A guitar switch is held in its panel by this part, which also carries the lever's pivot and stops its swing. Heights count from the panel's back face. It passes a 12.7 mm hole in panels 2 to 4.5 mm thick and takes an M12 x 1 nut 2.2 mm thick on a 0.46 mm washer. Below the panel it is pressed into a 1.52 mm bracket with a 13.2 mm hole and a keyway 2.4 mm wide, reaching 7.6 mm from the axis. The lever enters from below: a 5 mm collar, a 3.6 mm shank and a 5.6 mm ball, pivoting at 2.8 mm on a pressed 2 x 10 mm pin. Its plastic lower end is 4.1 mm thick where it swings inside this part. It must swing 20° each way and stop there, with 50 N acting 24.9 mm from the pivot. Hands touch the outside. The yearly need is 200,000.

An oblong pocket, a round mouth and a key suit die casting, so this is zinc, with only the thread and the pin hole cut afterwards. It is tumbled and nickel plated.

The stud rises 8.4 mm. That leaves 8.4 − 4.5 − 0.46 − 2.2 = 1.2 mm above the nut on the thickest panel.

The pocket tapers from 6.3 x 11.8 mm to 5.8 x 6 mm, which gives draft and room to swing. It ends in a 5.3 mm throat: the collar passes, and the ball centres itself for pinning.

The mouth stops the shank 3.7 mm above the pivot, where over 2 mm of wall remains under the thread. Above that it opens 2° more, so contact stays there. The stop takes 50 × 24.9 / 4.6 = 271 N.

Under the panel, a 16 mm flange bears on the bracket. Eleven splines to 13.3 mm crush into its hole (the twelfth is lost in the key), and the seat is 1.4 mm high, so it stays below the bracket's top.

The part in CadQuery (millimetres):

```python
"""Bushing."""

from math import cos, degrees, radians, tan
import cadquery as cq

BRACKET_T = 1.52
THREAD_D = 12
BUSHING_H = 8.4
THREAD_CHAMFER = 0.6
FLANGE_D, FLANGE_T, FLANGE_EDGE = 16, 1.3, 0.3
EJECTOR_D, EJECTOR_X, EJECTOR_DEPTH = 2.9, 5.5, 0.15
SEAT_D, SEAT_H, KEY_W, KEY_X = 12.9, 1.4, 2.3, -7.3  # the seat ends under the bracket's top face, so that the panel lies flat
SPLINES, SPLINE_D, SPLINE_W, SPLINE_LEAD = 12, 13.3, 0.8, 0.3  # crushed as the seat is pressed into the bracket
OPENING, OPENING_R = (6.3, 11.8), 1.2
THROAT, THROAT_D, THROAT_Z = (5.8, 6), 5.3, 4  # where the opening meets the mouth; its rim centres the ball for pinning
STOP_Z, MOUTH_RELIEF = 6.5, 2  # the lever stops where the mouth's wall is thick; above, it opens so many degrees more
THROW = 20  # degrees each way
PIVOT_Z = 2.8
PIN_HOLE = 1.98
SHANK_D = 3.6
FLANGE_Z = -BRACKET_T - FLANGE_T
STOP_R = (STOP_Z - PIVOT_Z) * tan(radians(THROW)) + SHANK_D / 2 / cos(radians(THROW))
MOUTH_R = STOP_R + (BUSHING_H - STOP_Z) * tan(radians(THROW + MOUTH_RELIEF))


def make_pocket():
    """The room in the bushing in which the lever swings."""
    opening = cq.Sketch().rect(*OPENING).vertices().fillet(OPENING_R).reset()
    throat = cq.Sketch().rect(*THROAT).vertices().fillet(OPENING_R).reset()
    return (
        cq.Workplane("XY", origin=(0, 0, FLANGE_Z))
        .placeSketch(opening, throat.moved(cq.Location(cq.Vector(0, 0, THROAT_Z - FLANGE_Z))))
        .loft(ruled=True)
    )


SEAT_Z = SEAT_H - BRACKET_T
THREADED = [(THREAD_D / 2, SEAT_Z), (THREAD_D / 2, BUSHING_H - THREAD_CHAMFER), (THREAD_D / 2 - THREAD_CHAMFER, BUSHING_H)]


def make_spline():
    return (
        cq.Workplane("XZ")
        .polyline([(THREAD_D / 2, -BRACKET_T), (SPLINE_D / 2, -BRACKET_T), (SPLINE_D / 2, SEAT_Z - SPLINE_LEAD), (SEAT_D / 2, SEAT_Z), (THREAD_D / 2, SEAT_Z)])
        .close()
        .revolve(degrees(2 * SPLINE_W / SPLINE_D), (0, 0, 0), (0, 1, 0))
    )


bushing = (
    cq.Workplane("XZ")
    .polyline([(0, FLANGE_Z), (FLANGE_D / 2, FLANGE_Z), (FLANGE_D / 2, -BRACKET_T), (SEAT_D / 2, -BRACKET_T), (SEAT_D / 2, SEAT_Z), *THREADED,
               (MOUTH_R, BUSHING_H), (STOP_R, STOP_Z), (THROAT_D / 2, THROAT_Z), (0, THROAT_Z)])
    .close()
    .revolve(360, (0, 0, 0), (0, 1, 0))
    .faces("<Z").edges().fillet(FLANGE_EDGE)
)

spline = make_spline().val()
splines = (
    cq.Workplane("XY")
    .polarArray(0, -degrees(SPLINE_W / SPLINE_D), 360, SPLINES)
    .eachpoint(lambda loc: spline.moved(loc))
)
bushing = bushing.union(splines)

# key
key = cq.Workplane("XY", origin=(KEY_X, 0, -BRACKET_T)).box(-KEY_X - THREAD_D / 2, KEY_W, SEAT_H, centered=(False, True, False))
bushing = bushing.union(key).cut(make_pocket())

# ejector marks
marks = (
    cq.Workplane("XY", origin=(0, 0, FLANGE_Z))
    .pushPoints([(EJECTOR_X, 0), (-EJECTOR_X, 0)])
    .circle(EJECTOR_D / 2)
    .extrude(EJECTOR_DEPTH)
)
pin_hole = cq.Workplane("YZ", origin=(0, 0, PIVOT_Z)).circle(PIN_HOLE / 2).extrude(FLANGE_D / 2, both=True)

result = bushing.cut(marks).cut(pin_hole)
```
